Four small posts hold a thin plastic dome over a drone's autopilot. Each stands on a 2 mm deck with a 3.4 mm hole, 67.8 mm from the dome's axis; an M3 × 6 screw comes up through it. The dome slips over the posts from above. Its wall has a 3.4 mm hole at each post, 12 mm above the deck, where its inside radius is 72 mm, and an M3 × 8 goes in there from outside, toward the axis.

The crew takes the dome off now and then to reach the plugs. Wind and rain are the only loads. Make 160 a year.

The screw from outside should pull the dome against something solid, or the thin wall dents. A post 8 mm in diameter reaches out to 67.8 + 4 = 71.8 mm, which leaves 0.2 mm to the wall at the screw and next to nothing at the post's top: the dome just slips on, and the screw can hardly bend it.

It is turned from 6061-T6 bar, 16 mm long, and anodised. Metal threads stand up to repeated opening better than threads in the dome would.

Two M3 threads share the post without meeting. The one from below is 5.5 mm deep, since the deck's screw enters only 4 mm, and with its chip room and drill point it ends about 8 mm up. The cross thread is centred at 12 mm, so some 2 mm of metal stays between them, and 2.5 mm above. The cross thread runs right through, so the post has no wrong side out.

The model, in build123d:

```python
"""Dome post."""

import functools
import math
from build123d import *

def tan(a):
    return math.tan(math.radians(a))


PITCH = {2.5: 0.45, 3: 0.5, 4: 0.7, 6: 1, 7: 0.75, 8: 0.5}
CHIP_ROOM = 2
BREAK = 0.3
DOME_SKIRT = 12
DOME_POST_D = 8
DOME_POST_H = 16
DOME_POST_THREAD = 5.5


def half_section(points):
    """The half section (radius, z) of a turned piece."""
    with BuildSketch(Plane.XZ) as section:
        Polygon(*points, align=None)
    return section.sketch


@functools.cache
def tapped(size, depth, blind=True):
    """A tapped hole from z = 0 down, with its chip room and drill point."""
    r, core, floor = size / 2, (size - PITCH[size]) / 2, -depth - CHIP_ROOM
    foot = [(core, -depth), (core, floor), (0, floor - core * tan(31))] if blind else [(0, -depth)]
    with BuildPart() as hole:
        revolve(half_section([(0, 0), (r, 0), (r, -depth), *foot]), Axis.Z)
    return hole.part


FLIP = Rot(180, 0, 0)
OUTWARD = Rot(0, 90, 0)
ON_FLOOR = (Align.CENTER, Align.CENTER, Align.MIN)
DOME_SCREW = Pos(0, 0, DOME_SKIRT) * OUTWARD

with BuildPart() as post:
    Cylinder(DOME_POST_D / 2, DOME_POST_H, align=ON_FLOOR)
    chamfer(post.edges().filter_by(GeomType.CIRCLE), BREAK)
    with Locations(FLIP):
        add(tapped(3, DOME_POST_THREAD), mode=Mode.SUBTRACT)
    with Locations(DOME_SCREW):
        Cylinder(3 / 2, 2 * DOME_POST_D, mode=Mode.SUBTRACT)

result = post.part
```
